A mobile robot shows its state by a light bar at each end. One lens must serve both places, 3,000 a year. Datum: the front of the LED board, 228.6 mm from the robot's vertical axis.

- Board: 142 × 18 mm with a row of LEDs. Its screw holes, for M3 or similar, are 132 mm apart, and the same screws must hold the lens.
- Window in the cover: a slot with round ends, at its narrowest 118.1 × 14.1 mm, about 11 mm ahead of the datum at its ends.
- The covers are curved round the robot's axis, with a radius of 249.5 mm at one end and 249 mm at the other. The lens should lie flush within 1 mm.
- Single LEDs should not show as points.
- It is knocked now and then by totes.

To reach the curved skin from a flat board, the lens is a hollow cap, 20.9 mm deep at its middle. Its front follows a radius of 249.5 mm: flush at one end of the robot and 0.5 mm proud at the other, so one mould serves both.

Opal polycarbonate takes knocks and scatters the light, and the depth lets the LEDs' cones overlap before they reach the front. The wall is 2 mm throughout, sides and front, so that it glows evenly and cools without sinks.

The cap starts at 118 × 14 mm and tapers by 1°. That lets it leave the mould and gives about 0.2 mm a side at the window's tightest place.

A 2 mm flange with round ends, as long and wide as the board, lies flat on it. Two 3.4 mm holes, 132 mm apart, share the board's screws.

The model, in CadQuery:

```python
"""Lens."""

import cadquery as cq

CLEAR = {3: 3.4, 4: 4.5, 5: 5.5, 6: 6.6, 8: 8.5}
DRAFT = 1
PANEL_R = 249.5
LENS_W, LENS_H, LENS_Y, LENS_EAR, LENS_SCREW_X = 118, 14, 228.6, 2, 66
LIGHT_BOARD = (142, 18)


def lens_form(inset=0):
    panel = (
        cq.Workplane("XZ", origin=(0, 0, -LENS_Y))
        .circle(PANEL_R - inset)
        .extrude(LENS_H, both=True)
    )
    return (
        cq.Workplane("XY")
        .slot2D(LENS_W - 2 * inset, LENS_H - 2 * inset)
        .extrude(30, taper=DRAFT)
        .intersect(panel)
    )


lens = (
    cq.Workplane("XY")
    .slot2D(*LIGHT_BOARD)
    .pushPoints([(-LENS_SCREW_X, 0), (LENS_SCREW_X, 0)])
    .circle(CLEAR[3] / 2)
    .extrude(LENS_EAR)
    .union(lens_form())
    .cut(lens_form(2))
)

result = lens
```
